- Two of these, one each side, let a spring cylinder swing behind a robot's shoulder.
- Datum: the face of the cylinder's boss, 88 mm across; distances are outward.
- Boss: 40 H7 bore, through 31 mm of metal into the room where the springs work. The pin may not stand out into it.
- Bracket: starts at 1 mm and ends at 43 mm. It has a recess 66 mm across, down to 6 mm, then a plain bush of 50 mm bore from 7 to 37 mm.
- The bracket is slipped over the pin before the cylinder is mounted.
- Load: 30 kN on each pin, half the springs' greatest pull, pulsing with every arm movement. Swing about 23°.
- The pair must also keep the cylinder central to within 1 mm.
- 800 a year.

One end must never move and the other must always turn, so the pin has two ground diameters with a collar between them.

The fixed end is 40.05 mm across and 30 mm long, pressed into the boss. The collar, 64 × 5.5 mm, lands on the boss face and sets the depth. Its other side faces the bottom of the bracket's recess with 0.5 mm to spare. With one pin on each side, that keeps the cylinder central.

The journal is 49.94 mm across and 36.5 mm long, enough to pass right through the bush. Pressure there is 30,000 / (50 × 30) = 20 MPa, which suits a slow swing.

The weakest place is the 40 mm end at the mouth of its bore, 22 mm from the middle of the bush: 30,000 × 22 = 660 N·m, or 105 MPa. Since that load pulses all its life, I turn the pin from tempered 42CrMo4.

This end can't meet the collar in a sharp corner. A wheel can't grind into one, any radius left there would hold the collar off the boss, and it would be a notch at the weakest place. So a relief groove of 0.6 mm radius (DIN 509 F 0.6 × 0.3) runs round that corner, cut 0.3 mm into the pin and 0.2 mm into the collar's face. That leaves 39.45 mm and 110 MPa, or about 300 MPa at the groove's root. The groove is 2.5 mm wide, and where the bore takes hold behind it, 30,000 × 24.5 = 735 N·m makes 117 MPa in the full 40 mm. The tempered steel bears both.

The part in FreeCAD (millimetres):

```python
"""Trunnion pin, along z from its pressed end. The boss face, the brief's datum, lies at z = 30."""

import math
import FreeCAD as App
import Part
from FreeCAD import Vector

LEAD_IN = 0.8
SLIP = 0.06


def spun(wire):
    """A body of revolution about z."""
    return Part.Face(wire).revolve(Vector(0, 0, 0), Vector(0, 0, 1), 360)


def tight(d):
    """A ground shaft for a press fit in an H7 bore: larger by twice that bore's tolerance."""
    return d + (0.04 if d <= 30 else 0.05 if d <= 50 else 0.06 if d <= 80 else 0.07)


JOURNAL_D = 50
BRACKET_T = 42
JOURNAL_SEAT = 40
JOURNAL_COLLAR = (64, 5.5)
PRESSED_D, BOSS_FACE = tight(JOURNAL_SEAT), 30
# Relief groove DIN 509 F 0.6 x 0.3 where the pressed end meets the collar: (outward, along z, corner radius) from that corner.
# Its flanks run on into the air, and leave the pin 2.5 mm and the collar's face 1.8 mm from the corner
RELIEF = [(0.3, -3.6), (-0.3, -1.4), (-0.3, 0.2, 0.6), (0.4, 0.2), (3.2, -0.2)]

# (radius, z) of the outside, with a lead-in at every edge
pressed_r = PRESSED_D / 2
collar_r = JOURNAL_COLLAR[0] / 2
journal_r = (JOURNAL_D - SLIP) / 2
collar_top = BOSS_FACE + JOURNAL_COLLAR[1]
length = BOSS_FACE + BRACKET_T
contour = [
    (0, 0),
    (pressed_r - LEAD_IN, 0),
    (pressed_r, LEAD_IN),
    (pressed_r, BOSS_FACE),
    (collar_r - LEAD_IN, BOSS_FACE),
    (collar_r, BOSS_FACE + LEAD_IN),
    (collar_r, collar_top - LEAD_IN),
    (collar_r - LEAD_IN, collar_top),
    (journal_r, collar_top),
    (journal_r, length - LEAD_IN),
    (journal_r - LEAD_IN, length),
    (0, length),
    (0, 0),
]
blank = spun(Part.makePolygon([Vector(r, 0, z) for r, z in contour]))


def from_corner(out, along):
    return Vector(pressed_r + out, 0, BOSS_FACE + along)


pin_end, pin_foot, (out, along, r), face_foot, face_end = RELIEF
inset = r * (1 - math.sqrt(0.5))
arc_start = from_corner(out, along - r)
arc_middle = from_corner(out + inset, along - inset)
arc_end = from_corner(out + r, along)
relief = spun(Part.Wire([
    Part.LineSegment(from_corner(*pin_end), from_corner(*pin_foot)).toShape(),
    Part.LineSegment(from_corner(*pin_foot), arc_start).toShape(),
    Part.Arc(arc_start, arc_middle, arc_end).toShape(),
    Part.LineSegment(arc_end, from_corner(*face_foot)).toShape(),
    Part.LineSegment(from_corner(*face_foot), from_corner(*face_end)).toShape(),
    Part.LineSegment(from_corner(*face_end), from_corner(*pin_end)).toShape(),
]))

result = blank.cut(relief)
Part.show(result)
```
